- Clamps the outer ring of a motor's front bearing into its seat, so that the shaft cannot move along its axis.
- Datum: the bearing's rear face, on the shaft axis.
- Bearing: outer ring 52 outside and 43.4 inside; the inner ring turns and is 33.6 across.
- The seat's hub, 62 across, ends 0.2 short of the datum, so that the bearing is nipped.
- Four M4 screws come through the hub's bosses on a 63 circle at 45°. They reach 4 mm behind the datum, and no spanner can get there.
- The part is threaded over a shaft shoulder 31 across before the bearing goes on.
- Room: out to radius 40, the winding and its insulation begin 7 mm behind the datum.
- Load: 196 N along the shaft, toward the part.

A flat ring does this job, so I cut it by laser from S355 plate. Since nothing can hold a nut behind it, the ring itself is the nut: four holes are tapped M4.

That sets the thickness. The screws reach 4 mm in, nearly six threads, and at 4.76 the plate takes them fully without the tips standing out toward the winding. It leaves more than 2 mm to the insulation.

The bore of 44 passes over the 31 mm shoulder. It stands well clear of the turning inner ring and still covers 4 mm of the outer ring all round. The outside of 72 leaves 2.5 beyond the threads. The front face stays flat, because the hub already ends 0.2 short and the screws pull the ring onto the bearing alone.

The part in CadQuery (millimetres):

```python
"""Bearing retainer. z = 0 is its rear face and z points to the bearing, whose rear face (the datum) lies at z = RETAINER_T."""

import cadquery as cq

RELIEF_D = 44
RETAINER_D = 72
RETAINER_T = 4.76
RETAINER_PCD = 63

result = (
    cq.Workplane("XY")
    .circle(RETAINER_D / 2)
    .circle(RELIEF_D / 2)
    .extrude(RETAINER_T)
    .faces(">Z")
    .workplane(origin=(0, 0, RETAINER_T))
    .polarArray(RETAINER_PCD / 2, 45, 360, 4)
    .hole(4)
)
```
